- Covers a vacuum tube (3 mm) and a sensor lead (2 mm) where they bow over and down into a hollow axle, on top of a wafer robot's arm.
- Datum: the top of the arm's lid, which is 3 mm thick.
- The lid has a 56 mm opening. The axle's mouth is 5 mm off the opening's centre and 3 mm below the datum.
- Three M3 screws come up through the lid on a 63 mm circle round the opening, and stand 5 mm above the datum.
- Other screw heads in the lid begin 36.8 mm from the opening's centre.
- The wafer blade passes 21 mm above the datum.
- The bow needs about 10 mm of height above the datum.
- Cleanroom, wiped; no load.
- 150 a year.

Wafers pass right over this cover, so it should be low, smooth and without screws on top. It is turned from a slice of 6061-T6 bar, then hollowed and tapped on the mill from below.

The hollow is 56 mm across, like the opening, so the leads meet no ledge. It is 10.5 mm deep. With a 2 mm top the dome stands 12.5 mm high and leaves 8.5 mm under the blade.

At 70 mm outside, it stays 1.8 mm clear of the lid's other screw heads. The rim is 7 mm wide, which gives the three M3 threads wall on both sides. They are 6 mm deep for 5 mm of screw and stay blind, so the top is unbroken. A 2 mm chamfer takes off the upper edge for wiping.

The model, in build123d:

```python
"""Elbow dome."""

import math
from build123d import *

PITCH = {3: 0.5, 4: 0.7, 5: 0.8, 6: 1.0, 8: 1.25}
DRILL_POINT = 140
DOME_D = 70
DOME_BORE = 56
DOME_H = 12.5
DOME_TOP = 2
UP = (0, 0, 1)
DOWN = (0, 0, -1)


def polar(radius, degrees):
    return radius * math.cos(math.radians(degrees)), radius * math.sin(math.radians(degrees))


def ring(diameter, count, start=0.0, about=(0, 0)):
    return [(about[0] + x, about[1] + y) for x, y in (polar(diameter / 2, start + 360 * k / count) for k in range(count))]


def level(points, z):
    return [(x, y, z) for x, y in points]


def facing(points, out=UP):
    """Places on a face, with z pointing out of it."""
    return [Location(Plane(origin=p, z_dir=out)) for p in points]


def turned(outline):
    """The half section of a round piece, from (diameter, z) corners; a third figure chamfers that corner."""
    corners = []
    for before, here, after in zip([outline[-1], *outline], outline, [*outline[1:], outline[0]]):
        point = Vector(here[0] / 2, here[1])
        if len(here) == 3:
            corners += [point + (Vector(other[0] / 2, other[1]) - point).normalized() * here[2] for other in (before, after)]
        else:
            corners.append(point)
    return [(p.X, p.Y) for p in corners]


def revolved(outline):
    with BuildPart() as piece:
        with BuildSketch(Plane.XZ):
            Polygon(*turned(outline), align=None)
        revolve(axis=Axis.Z)
    return piece.part


def cut_holes(points, out, steps):
    """Cuts a hole whose wall runs through steps of (diameter, depth) at each point."""
    cutter = revolved([(0, 0), *((d, -depth) for d, depth in steps), *([(0, -steps[-1][1])] if steps[-1][0] else [])])
    with Locations(*facing(points, out)):
        add(cutter, mode=Mode.SUBTRACT)


def point_of(d):
    return d / 2 / math.tan(math.radians(DRILL_POINT / 2))


def plain_holes(points, d, depth, out=UP):
    cut_holes(points, out, [(d, 0), (d, depth)])


def tapped_holes(points, size, depth, out=UP):
    """Blind, with the core hole two pitches deeper."""
    core, end = size - PITCH[size], depth + 2 * PITCH[size]
    cut_holes(points, out, [(size, 0), (size, depth), (core, depth), (core, end), (0, end + point_of(core))])


DOME_HOLES = ring((DOME_D + DOME_BORE) / 2, 3)
ELBOW_DOME = [(0, 0), (DOME_D, 0, 0.3), (DOME_D, DOME_H, 2), (0, DOME_H)]

with BuildPart() as dome:
    add(revolved(ELBOW_DOME))
    plain_holes([(0, 0, 0)], DOME_BORE, DOME_H - DOME_TOP, DOWN)
    tapped_holes(level(DOME_HOLES, 0), 3, 6, DOWN)

result = dome.part
```
